We need the piece that joins a robot's sensing flange to the gripper bracket below it, 60 a year. The two faces are 15 mm apart. Datum: the common axis, angles seen from above.

Flange, above: recess 31.5 mm, 6 deep; four M6 threads on a 50 mm circle at 22.5, 112.5, 202.5 and 292.5 degrees; a 6 mm pin hole on the same circle at -22.5 degrees. Bracket, below: 9.53 mm thick, 20 mm bore, clearance holes and a pin hole at the same places. Long screws come up through the bracket.

A 4 mm air tube and a 4 mm lead pass down the middle. A rubber seal round them, 20 mm across and 8 thick, must be held here and squeezed to 7 mm by the recess floor. About 9 kg hangs below, and the wrist can twist with 70 N m. Dusty indoor hall.

Both joints need centring on one axis, so this is a turned piece in 6061-T6 with a spigot on each face: 31.46 mm above and 19.96 mm below, each 5 mm long and 0.04 mm under its bore. The body is 63 mm across, which covers the screw circle.

Four 6.6 mm holes let the long screws clamp bracket and adapter to the flange together. At 70 N m each screw's place carries 70 / 0.025 / 4 = 700 N, by friction. One 6 mm hole right through takes a pin from each end, so both neighbours are clocked from the same hole.

The bore is 14 mm, enough for two 4 mm lines side by side. Above it is a 19.7 mm seat, into which the seal is pressed. Its floor lies 1 mm below the upper face, so 1 + 6 = 7 mm is left under the recess floor, as asked.

CAD program (CadQuery, mm):

```python
"""Adapter. Its spigots centre it in the safety flange and the bracket, and a diamond pin in each end of its reamed hole clocks them."""

import cadquery as cq

SLIP = 0.04  # off a spigot that is pushed into its bore
LEAD = 0.5  # lead-in chamfer
CLEAR = {3: 3.4, 4: 4.5, 5: 5.5, 6: 6.6, 8: 9, 10: 11, 12: 13.5}
ISO_OD, ISO_PCD, ISO_RECESS, ISO_DOWEL = 63, 50, 31.5, 6  # ISO 9409-1-50-4-M6
ISO_ANGLES = (45, 135, 225, 315)
LOWER_TURN = -22.5  # turns the screws and the pin to the holes in the safety flange's lower face
ADAPTER_T = 15
TOOL_BORE = 14
CABLE_SEAL_D = 20
CABLE_SEAL_SEAT, CABLE_SEAL_Z = CABLE_SEAL_D - 0.3, ADAPTER_T - 1  # bore and floor of its seat: it is pressed in, and the safety flange squeezes it by an eighth
BRACKET_BORE = 20  # centres the bracket on the adapter

adapter = (
    cq.Workplane("XY")
    .circle(ISO_OD / 2)
    .extrude(ADAPTER_T)
    .edges("%CIRCLE")
    .chamfer(LEAD)
    .faces("<Z")
    .workplane()
    .circle((BRACKET_BORE - SLIP) / 2)
    .extrude(5)
    .faces(">Z")
    .workplane()
    .circle((ISO_RECESS - SLIP) / 2)
    .extrude(5)
    .faces(">Z")
    .workplane()
    .cboreHole(TOOL_BORE, CABLE_SEAL_SEAT, ADAPTER_T + 5 - CABLE_SEAL_Z)
)

adapter = adapter.faces("<Z or >Z").edges().chamfer(LEAD)
adapter = adapter.edges(cq.selectors.RadiusNthSelector(0)).edges(">Z").chamfer(LEAD)

adapter = (
    adapter.faces(">Z")
    .workplane(origin=(0, 0, 0))
    .polarArray(ISO_PCD / 2, ISO_ANGLES[0] + LOWER_TURN, 360, len(ISO_ANGLES))
    .hole(CLEAR[6])
    .faces(">Z")
    .workplane(origin=(0, 0, 0))
    .polarArray(ISO_PCD / 2, LOWER_TURN, 360, 1)
    .hole(ISO_DOWEL)
)

result = adapter
```
